Cooling water at 3 bar enters a turning roll shaft at its end, and two lip seals, 25 x 35 x 7 mm, keep it apart from the bearing grease; this part is the renewable surface that they run on at 530 rpm. It sits on a shaft seat 20.02 mm across and 25 mm long, between a 22.5 mm neck and the shaft's end. Measured from the neck, the grease seal lies from 2 to 9 mm and the water seal from 14.1 to 21.1 mm; both are pushed on over the shaft's end, and 80 sleeves are needed a year.

Seal lips wear a track into whatever they rub on, here at π x 25 x 530 = 42 m/min. A sleeve can be changed when that happens, and the shaft stays. I use 440C at 58 HRC, since it must be hard and rust-resistant. It is turned, hardened and ground inside and out.

The 20 mm bore gives 0.02 mm of interference on the seat. The outside is 25 mm, for the seals, so the wall is 2.5 mm. It stands 1.25 mm proud of the neck, enough for a puller to catch it.

The sleeve is 25 mm long and ends with the shaft. Its last 3.4 mm taper at 20 degrees to 22.5 mm, so that the lips slide on without turning over. The taper begins at 21.6 mm, just beyond the water seal. At the other end 0.3 mm chamfers start the bore on its seat.

CAD program (CadQuery, mm):

```python
"""Seal sleeve. z runs along the shaft from the middle of the roll: the neck ends at z = 101, the shaft at z = 126."""

import cadquery as cq

TAIL_D, TAIL_AT, TAIL_END = 25, 101, 126  # the hardened sleeve that both seals run on
TAIL_BORE, TAIL_LEAD = 20, (22.5, 3.4)  # DIN 3760 lead-in of 20 degrees: diameter and length

lead_d, lead = TAIL_LEAD
sleeve = (
    cq.Workplane("XZ")
    .polyline([
        (TAIL_BORE / 2, TAIL_AT),
        (TAIL_D / 2, TAIL_AT),
        (TAIL_D / 2, TAIL_END - lead),
        (lead_d / 2, TAIL_END),
        (TAIL_BORE / 2, TAIL_END),
    ])
    .close()
    .revolve(360, (0, 0), (0, 1))
    .faces("<Z")
    .edges("%CIRCLE")
    .chamfer(0.3)
)

result = sleeve
```
